The lower half of a sanding machine holds two motors of 11 and 7.5 kW with their belts. A removable cover closes each long side. Datum: the middle of the side (y) and the floor (z).

- Opening: y = ±434 mm, z = 96 to 891 mm. Round it lie posts out to y = ±485 mm and rails from z = 45 to 96 and from 891 to 942 mm.
- Threads: four M6 rivet nuts at y = ±300 mm, z = 83 and 904 mm. Their heads stand 1.5 mm out from the rails.
- A door hangs above; its lower edge is at z = 920 mm.
- The motors need cooling air from outside.
- Turning bolt heads come within 25 mm of the cover. Fingers must not reach them.
- It comes off only with a tool, for service and to reach the floor anchors.
- Opening and threads are alike on both sides: 300 a year.

Nothing loads this cover but its own weight and a knock, so it is a flat sheet of 1.52 mm DC01, laser-cut and powder-coated. At about 9.5 kg one person can lift it off.

- **Size.** 940 × 859 mm laps the posts by 36 mm, the lower rail by 41 mm and the upper rail by 23 mm. The top edge is at z = 914 mm, 6 mm below the door, so the door swings freely.
- **Screws.** Four 6.6 mm holes take M6 screws, which need a key. The upper pair is only 10 mm from the edge, because the door leaves no more room above.
- **Vents.** Fifteen slots of 88 × 6 mm, in three groups of five, let in air. A slot 6 mm wide is too narrow for a finger to reach parts 25 mm behind it.

The pattern is alike to left and right, so the same cover fits both sides of the machine.

The part in FreeCAD (millimetres):

```python
"""Side cover."""

import FreeCAD as App
import Part
from FreeCAD import Vector

SHEET = 1.52
CLEAR = {3: 3.4, 4: 4.5, 5: 5.5, 6: 6.6, 8: 9, 10: 11, 12: 13.5, 14: 15.5, 16: 17.5, 20: 22}  # ISO 273, medium
BASE_Z = 45
SILL_Z = 942
VENT_L, VENT_W = 88, 6
VENTS = [(y, 181 + 25 * k) for y in (-251, 0, 251) for k in range(5)]
SIDE_COVER_HALF, SIDE_COVER_Z = 470, (55, 914)
SIDE_COVER_SCREWS = [(y, z) for z in (BASE_Z + 38, SILL_Z - 38) for y in (-300, 300)]


def slot(length, width, y, z):
    """A cutter with round ends, long in Y, that runs through the sheet along X."""
    r = width / 2
    a = length / 2 - r
    x = -1
    outline = Part.Wire([
        Part.LineSegment(Vector(x, y - a, z - r), Vector(x, y + a, z - r)).toShape(),
        Part.Arc(Vector(x, y + a, z - r), Vector(x, y + a + r, z), Vector(x, y + a, z + r)).toShape(),
        Part.LineSegment(Vector(x, y + a, z + r), Vector(x, y - a, z + r)).toShape(),
        Part.Arc(Vector(x, y - a, z + r), Vector(x, y - a - r, z), Vector(x, y - a, z - r)).toShape(),
    ])
    return Part.Face(outline).extrude(Vector(SHEET + 2, 0, 0))


def hole(diameter, y, z):
    return Part.makeCylinder(diameter / 2, SHEET + 2, Vector(-1, y, z), Vector(1, 0, 0))


cover = Part.makeBox(SHEET, 2 * SIDE_COVER_HALF, SIDE_COVER_Z[1] - SIDE_COVER_Z[0],
                     Vector(0, -SIDE_COVER_HALF, SIDE_COVER_Z[0]))
corners = [e for e in cover.Edges if abs(e.Length - SHEET) < 1e-6]
cover = cover.makeFillet(4, corners)

vents = [slot(VENT_L, VENT_W, y, z) for y, z in VENTS]  # cooling air for the motors
screws = [hole(CLEAR[6], y, z) for y, z in SIDE_COVER_SCREWS]

result = cover.cut(Part.makeCompound(vents + screws))
Part.show(result)
```
